- Half of a transformer's high-voltage winding: 240 V nominal at 3 V a turn, 60 Hz.
- Current: 52 A continuous, 58 A on the lowest tap.
- Taps: from 5 % above nominal to 10 % below, in 2.5 % steps.
- Datum: coil axis, mid-height.
- Inside: spacers standing on a barrier, 152 x 210 mm over all, corner radius 35.
- Height: 210 between end collars.
- Room at the sides: 100 mm from the axis, because of the next coil.
- Tap tabs: seven, in front, 33 mm to the left. Their contact faces lie 14 mm ahead of the winding, the top one 100 mm up and the others 20 mm apart below it.
- Cooling by natural air flow; 190 °C average on the hottest day.
- 2,000 a year.

Nominal is 240/3 = 80 turns. Two turns are 2.5 %, so seven taps run from 84 turns down to 72.

Aramid-covered aluminium strip of 9 x 4 mm carries 52/36 = 1.45 A/mm². At a 10 mm pitch, 21 turns fill the 210 height, and four layers make 84. The layers lie close at the sides, 20 mm thick in all, which stays 4 mm inside the room there. At front and back a 10 mm duct splits them in pairs, so no layer lacks a cooled face.

With turn 84 at the top of the outer layer, every second turn down falls at the tabs' 20 mm spacing. Each of those turns is looped 14 mm out of the layer, with a 19 mm flat facing its tab and 45° ramps either side. The weld is then made clear of the other turns, and the strip is never cut.

It is wound on the coil and set in varnish.

The model, in CadQuery:

```python
"""Left primary winding. The edges of the outer layer's turns show, and the tapped turns stand out of it in loops.

The origin is on the coil's axis at the winding's lower end, 105 below the brief's datum.
"""

import math

import cadquery as cq

WIRE = (9, 4)
LAYER_TURNS = 21
TURN_PITCH = 10
TURN_EDGE = 0.8
WINDING_H = LAYER_TURNS * TURN_PITCH
BORE = (43, 62, 2)  # half width, half depth and corner radius of the tube's bore
TUBE_WALL, LAYERS, DUCT, BARRIER = 2, 10, 10, 1  # LAYERS: the build on either side of a winding's end duct
DUCT_END, DUCT_END_R = 3, 1  # an end duct closes this far short of the side
TAPS = 7
TAP_PITCH = 2 * TURN_PITCH
TAP_Z = [(WINDING_H - TURN_PITCH) / 2 - k * TAP_PITCH for k in range(TAPS)]  # from the middle of the coil
LOOP_X, LOOP_L, LOOP_RAMPS = 33, 26, (32, 18)  # outward from the coil's axis; both ramps fall at 45 degrees into the layer
LOOP_H = DUCT + WIRE[1]  # a loop lies over a duct stick, which keeps its weld clear of the other turns


def grown(outline, build, end_duct=0):
    """A coil outline after a further build all round and a duct at front and back."""
    half_w, half_d, radius = outline
    return half_w + build, half_d + build + end_duct, radius + build


SECONDARY_IN = grown(BORE, TUBE_WALL)
OUTER_SECONDARY_IN = grown(SECONDARY_IN, LAYERS, DUCT)
SECONDARY_OUT = grown(OUTER_SECONDARY_IN, LAYERS)
PRIMARY_IN = grown(SECONDARY_OUT, BARRIER + DUCT)
PRIMARY_OUT = grown(PRIMARY_IN, 2 * LAYERS, DUCT)


def block(outline, height):
    """A solid block with a coil outline."""
    half_w, half_d, radius = outline
    return cq.Workplane("XY").rect(2 * half_w, 2 * half_d).extrude(height).edges("|Z").fillet(radius)


def end_ducts(middle, height):
    """The air ducts at front and back, over the layers that end at the middle outline."""
    return (
        block(grown(middle, 0, DUCT), height)
        .intersect(
            cq.Workplane("XY").rect(2 * (middle[0] - DUCT_END), 2 * (middle[1] + DUCT)).extrude(height)
        )
        .cut(block(middle, height))
        .edges("|Z")
        .edges("<X or >X")
        .fillet(DUCT_END_R)
    )


# Turns of the outer layer
turn = block(PRIMARY_OUT, TURN_PITCH).faces("|Z").edges().chamfer(TURN_EDGE)
coil = turn
for k in range(1, LAYER_TURNS):
    coil = coil.union(turn.translate((0, 0, k * TURN_PITCH)))

# Layers that lie close at the sides and are lifted over an air duct at front and back
coil = coil.cut(block(PRIMARY_IN, WINDING_H)).cut(end_ducts(grown(PRIMARY_IN, LAYERS), WINDING_H))

# Loop of a tapped turn, bent from the wire
top, left, right, (outer, inner) = -PRIMARY_OUT[1] - LOOP_H, -LOOP_X - LOOP_L / 2, LOOP_L / 2 - LOOP_X, LOOP_RAMPS
mitre = WIRE[1] * math.tan(math.radians(22.5))
end = WIRE[1] * math.sin(math.radians(45))
loop = (
    cq.Workplane("XY")
    .polyline(
        [
            (left - outer, top + outer),
            (left, top),
            (right, top),
            (right + inner, top + inner),
            (right + inner - end, top + inner + end),
            (right - mitre, top + WIRE[1]),
            (left + mitre, top + WIRE[1]),
            (left - outer + end, top + outer + end),
        ]
    )
    .close()
    .extrude(WIRE[0] / 2, both=True)
    .edges("|Z")
    .edges(">>Y[1]")
    .fillet(WIRE[1])
    .edges("|Z")
    .edges("<Y")
    .fillet(2 * WIRE[1])
)
for z in TAP_Z:
    coil = coil.union(loop.translate((0, 0, WINDING_H / 2 + z)))

result = coil
```
